- 300 covers a year are needed for a robot's wheel gearboxes, filled with grease. Each carries the motor outside and one layshaft bearing inside.
- Datum: wheel axis; x to the right and y up in the cover's plane, seen from the housing's side, mm.
- Housing outline: radius 58 about (0, 0); radius 65.5 about the layshaft (−52.9, 19.2); a head 64 wide about the motor (−58.7, 86.5), ending 32 above it.
- Housing threads, M4: (−114.1, 19.2), (−96.2, −24.1), (−58.2, −41.8), (13.9, −51.9), (50.5, −18.4), (41.2, 34.5), (−18, 88), (−97, 76).
- Housing dowels, 4 mm: (−108.4, 45.1), (52.9, 9.3).
- Bearing: 28 x 8, flush with the housing's face; up to 700 N radial.
- Motor: 1.9 kg, pilot 50, M5 screws on a 70 circle at 45°, reaching 9 past its flange. Its pinion, 29 across, is already fitted.

Gear centres decide this part. The motor's pilot, the bearing seat and the dowel holes must lie true to each other, so I mill the cover from 6061 plate and cut them in one set-up.

It is 12 thick. The bearing seat is 8.3 deep, and a 21 relief reaches 9, so the inner ring runs free and 3 of metal still closes the gearbox. The same 12 gives the motor's M5 screws more thread than the 9 they reach. At 700 N the seat sees 700 / (28 x 8) = 3 MPa.

The 50 pilot bore goes right through, so the motor can be fitted from outside with its 29 pinion in place. Between that bore and the bearing seat, 28 of solid metal remains.

One dowel fits a round hole. The other fits a 5 x 4 slot that points at the first, so it only stops the cover from turning and doesn't fight small errors in spacing.

CAD program (build123d, mm):

```python
"""Gear cover."""

from functools import cache
from math import acos, atan2, cos, degrees, hypot, radians, sin
from build123d import *

FIRST_MODULE, PINION_TEETH, FIRST_TEETH = 1, 27, 108
LAST_MODULE = 1.25
LAY_TEETH = 15
LAST_TEETH = 75
LAY_ANGLE, MOTOR_ANGLE = 160, 95
LAST_CENTRES = LAST_MODULE * (LAY_TEETH + LAST_TEETH) / 2
FIRST_CENTRES = FIRST_MODULE * (PINION_TEETH + FIRST_TEETH) / 2
LAY_AT = (LAST_CENTRES * cos(radians(LAY_ANGLE)), LAST_CENTRES * sin(radians(LAY_ANGLE)))
MOTOR_AT = (LAY_AT[0] + FIRST_CENTRES * cos(radians(MOTOR_ANGLE)), LAY_AT[1] + FIRST_CENTRES * sin(radians(MOTOR_ANGLE)))
COVER_T = 12
LAST_ROOM = 49.5
FIRST_ROOM = 57
HOUSING_WALL = 8.5
MOTOR_BOSS = 64
SERVO_PILOT = 50
SERVO_CIRCLE = 70
COVER_SEAT = 8.3
LAY_BEARING = 27.98
CLEAR = {3: 3.4, 4: 4.5, 5: 5.5, 6: 6.6, 8: 9}
UP = (0, 0, 1)
DOWN = (0, 0, -1)
CUT = Mode.SUBTRACT


def facing(origin, way):
    """A place whose z points the given way."""
    return Plane(origin=origin, z_dir=way).location


def level(z, spots, way=UP):
    return [facing((x, y, z), way) for x, y in spots]


def polar(radius, angle, at=(0, 0)):
    return (at[0] + radius * cos(radians(angle)), at[1] + radius * sin(radians(angle)))


def circle_of(d, count, start=45, at=(0, 0)):
    return [polar(d / 2, start + 360 * k / count, at) for k in range(count)]


def barrel(d, z0, z1, places=(Location(),), mode=Mode.ADD):
    """A round boss, or with CUT a bore, from z0 to z1 along each place's z."""
    with Locations(*[place * Pos(0, 0, (z0 + z1) / 2) for place in places]):
        Cylinder(d / 2, abs(z1 - z0), mode=mode)


def drill(places, points):
    tool = Solid.revolve(Face(Wire.make_polygon([(r, 0, z) for r, z in points])), 360, Axis.Z)
    with Locations(*places):
        add(tool, mode=CUT)


def holes(places, d, depth):
    barrel(d, -depth, 0, places, CUT)


def lead_ins(places, d):
    drill(places, [(0, 0), (d / 2 + 0.5, 0), (d / 2, -0.5), (0, -0.5)])


def hull_of(circles):
    """The outline that wraps (x, y, r) circles, given anticlockwise; a negative r is passed on the other side."""
    ways = []
    for (x0, y0, r0), (x1, y1, r1) in zip(circles, circles[1:] + circles[:1]):
        ways.append(degrees(atan2(y1 - y0, x1 - x0) - acos((r0 - r1) / hypot(x1 - x0, y1 - y0))))
    with BuildSketch() as outline:
        with BuildLine():
            for k, (x, y, r) in enumerate(circles):
                come, go, (x1, y1, r1) = ways[k - 1], ways[k], circles[(k + 1) % len(circles)]
                wrap = (go - come) % 360 if r > 0 else -((come - go) % 360)
                ThreePointArc(*[polar(r, come + wrap * f, (x, y)) for f in (0, 0.5, 1)])
                Line(polar(r, go, (x, y)), polar(r1, go, (x1, y1)))
        make_face()
    return outline.sketch


def gear_case_outline():
    x, y, half = *MOTOR_AT, MOTOR_BOSS / 2 - 6
    return hull_of([(0, 0, LAST_ROOM + HOUSING_WALL), (x + half, y + half, 6), (x - half, y + half, 6), (*LAY_AT, FIRST_ROOM + HOUSING_WALL)])


def cover_screws():
    first, last = FIRST_ROOM + HOUSING_WALL / 2, LAST_ROOM + HOUSING_WALL / 2
    return [polar(first, a, LAY_AT) for a in (180, 225, 265)] + [polar(last, a) for a in (285, 340, 40)] + [(-18, 88), (-97, 76)]


def cover_dowels():
    return [polar(FIRST_ROOM + HOUSING_WALL / 2, 155, LAY_AT), polar(LAST_ROOM + HOUSING_WALL / 2, 10)]


def dowel_slot():
    """The second dowel only clocks the cover, in a slot that points at the first."""
    (x0, y0), (x1, y1) = cover_dowels()
    with BuildSketch() as slot:
        with Locations((x1, y1)):
            SlotOverall(5, 4, rotation=degrees(atan2(y1 - y0, x1 - x0)))
    return slot.sketch


@cache
def make_gear_cover():
    """z = 0 is the face for the motor."""
    with BuildPart() as cover:
        extrude(gear_case_outline(), COVER_T)
        holes(level(COVER_T, [MOTOR_AT]), SERVO_PILOT, COVER_T)
        holes(level(COVER_T, circle_of(SERVO_CIRCLE, 4, at=MOTOR_AT)), 5, COVER_T)
        holes(level(COVER_T, [LAY_AT]), LAY_BEARING, COVER_SEAT)
        lead_ins(level(COVER_T, [LAY_AT]), LAY_BEARING)
        lead_ins(level(0, [MOTOR_AT], DOWN), SERVO_PILOT)
        holes(level(COVER_T, [LAY_AT]), 21, 9)
        holes(level(COVER_T, cover_screws()), CLEAR[4], COVER_T)
        holes(level(COVER_T, cover_dowels()[:1]), 4, COVER_T)
        extrude(dowel_slot(), COVER_T, mode=CUT)
    return cover.part


result = make_gear_cover()
```
